Each side of a robot's elbow fork has a large opening that needs a cover. One side holds the elbow's drive plate, the other a loop of cable.

- Datum: elbow axis, and the arm's flat side face. The rim is a teardrop: 132 mm radius about the axis, 91 mm about a point 185 mm below it.
- M6 threads at (0, −265), (±82, −189), (±116, −43) and (±68, 100) mm, the same on both sides.
- The drive plate stands 38 mm out of the face, within 57 mm of the axis.
- A gasket leaves a 1 mm gap.
- Users fix small equipment to pairs of M6 threads 30 mm apart, at the top, front and rear, 119 mm from the axis.
- IP67, hosed down; light, as the shoulder lifts it.
- 1,000 a year.

The rim and threads are symmetrical, so one cover fits both sides, and one pattern serves all 1,000 a year. It is a crowned shell sand-cast in A356. Casting forms the dome and thick bosses together, which pressed sheet could not do.

The drive plate sets the height. The shell stands 45 mm above its joint face and is 5 mm thick at the crown. With the 1 mm gasket gap that leaves 41 mm inside, 3 mm clear of the plate. Both sides get this height, though only one needs it.

The flanks slope inward all the way, so the pattern draws and water runs off. Only the joint face, screw seats, equipment pads and port are machined. Seven M6 screws sit in notches on 10 mm of metal, below the dome's surface. Three pads, 14 mm thick and solid down to the joint, give the equipment threads 9 mm of depth, one and a half diameters. The threads are blind, because in a through thread a screw that reaches more than 14 mm into a pad pierces the gasket and lifts the cover. The drill's tip leaves 1.6 mm of metal above the gasket. A screw that is too long jams at the end of its thread, and the user finds the equipment still loose. A plugged M10×1 port sits in the face.

The model, in CadQuery:

```python
"""Arm cover. The elbow axis is at x = 0, z = 905; y = 0 is the cover's joint face, 1 mm outside the arm's side face, and +y leads outward."""

import math
import cadquery as cq

UPPER_ARM_L = 905
DRAFT = math.tan(math.radians(1.5))
STOCK = 3  # left on castings where they are machined
DROP_RIM = [(0, UPPER_ARM_L, 132), (0, 720, 91)]
DROP_FACE = [(0, UPPER_ARM_L, 99), (0, 731, 65)]
DROP_H, DROP_SEAT, DROP_PLUG = 45, 10, (47, 975)
DROP_SCREWS = [(0, 640), *((s * x, z) for x, z in [(82, 716), (116, 862), (68, 1005)] for s in (1, -1))]
DROP_PADS = [[(-15, 1024), (15, 1024)], [(119, 890), (119, 920)], [(-119, 890), (-119, 920)]]  # pairs of holes for equipment


def band(circles):
    """The arcs (start, middle, end) of a taut band that runs anticlockwise round circles."""
    ways = [
        math.atan2(b[1] - a[1], b[0] - a[0]) - math.acos((a[2] - b[2]) / math.dist(a[:2], b[:2]))
        for a, b in zip(circles, circles[1:] + circles[:1])
    ]
    arcs = []
    for (x, y, r), start, end in zip(circles, ways[-1:] + ways, ways):
        turn = (end - start) % math.tau
        arcs.append([(x + r * math.cos(start + f * turn), y + r * math.sin(start + f * turn)) for f in (0, 0.5, 1)])
    return arcs


def outline(circles, y, inset=0.0):
    """A closed band round circles (x, z, r), drawn at level y."""
    (start, middle, end), *others = band([(x, z, r - inset) for x, z, r in circles])
    sketch = cq.Workplane("XZ", origin=(0, y, 0)).moveTo(*start).threePointArc(middle, end)
    for start, middle, end in others:
        sketch = sketch.lineTo(*start).threePointArc(middle, end)
    return sketch.close()


def drafted(circles, a, b):
    """An outline that has its size at level b and widens toward level a."""
    wires = [outline(circles, a, -DRAFT * abs(b - a)).val(), outline(circles, b).val()]
    return cq.Workplane(obj=cq.Solid.makeLoft(wires, True))


BLENDED = [(0, 0), (0.26, 0.1), (0.52, 0.29), (0.76, 0.54), (0.93, 0.79), (1, 1)]


def dome(rim, face, a, b, inset=0.0):
    """A crowned cover from the outline rim at y = a to the flat outline face at y = b."""
    wires = []
    for h, f in BLENDED:
        circles = [tuple(u + (v - u) * f for u, v in zip(p, q)) for p, q in zip(rim, face)]
        wires.append(outline(circles, a + (b - a) * h, inset).val())
    return cq.Workplane(obj=cq.Solid.makeLoft(wires))


def lugs(points, r, centre, reach=16):
    """Bosses round screws, each run out to the wall that lies away from centre."""
    result = []
    for x, z in points:
        f = reach / math.dist((x, z), centre)
        result.append([(x, z, r), (x + (x - centre[0]) * f, z + (z - centre[1]) * f, r)])
    return result


J3_AT = (0, UPPER_ARM_L)
DROP_NOTCHES = [*lugs(DROP_SCREWS[:3], 7, (0, 720)), *lugs(DROP_SCREWS[3:], 7, J3_AT)]
DROP_LUGS = [
    *([(x, z, r + 3) for x, z, r in notch] for notch in DROP_NOTCHES),
    *([(x, z, 14) for x, z in pad] for pad in DROP_PADS),
]

# casting: the skin less its core, which leaves the bosses standing
core = dome(DROP_RIM, DROP_FACE, -STOCK, DROP_H - 5, 7)
for boss in DROP_LUGS:
    core = core.cut(drafted(boss, DROP_H, -STOCK - 1))
plug_boss = cq.Solid.makeCone(
    11, 11 + 0.2 * 13, 13, cq.Vector(DROP_PLUG[0], DROP_H - 13, DROP_PLUG[1]), cq.Vector(0, 1, 0)
)
core = core.cut(plug_boss)
cover = dome(DROP_RIM, DROP_FACE, -STOCK, DROP_H).cut(core)

# joint face
joint = outline([(x, z, r + 8) for x, z, r in DROP_RIM], 0).extrude(STOCK + 1)
cover = cover.cut(joint, clean=False)

# screw notches and screws
for notch in DROP_NOTCHES:
    cover = cover.cut(outline(notch, DROP_SEAT).extrude(-27), clean=False)
screws = cq.Workplane("XZ").pushPoints(DROP_SCREWS).circle(6.6 / 2).extrude(-DROP_SEAT)
cover = cover.cut(screws, clean=False)

# pads and their M6 threads
for pad in DROP_PADS:
    cover = cover.cut(outline([(x, z, 9.5) for x, z in pad], 14).extrude(-29), clean=False)
thread = (  # blind, so that no screw reaches the gasket
    cq.Workplane("XY")
    .polyline([(0, 14), (3, 14), (3, 5), (2.5, 5), (2.5, 2.5), (0, 2.5 - 2.5 * math.tan(math.radians(20)))])
    .close()
    .revolve(360, (0, 0), (0, 1))
)
for x, z in sum(DROP_PADS, []):
    cover = cover.cut(thread.translate((x, 0, z)), clean=False)

# plug
port = (
    cq.Workplane("XY")
    .polyline([(0, DROP_H + 3), (9, DROP_H + 3), (9, DROP_H - 3), (5, DROP_H - 3), (5, DROP_H - 13), (0, DROP_H - 13)])
    .close()
    .revolve(360, (0, 0), (0, 1))
    .translate((DROP_PLUG[0], 0, DROP_PLUG[1]))
)
result = cover.cut(port, clean=False)
```
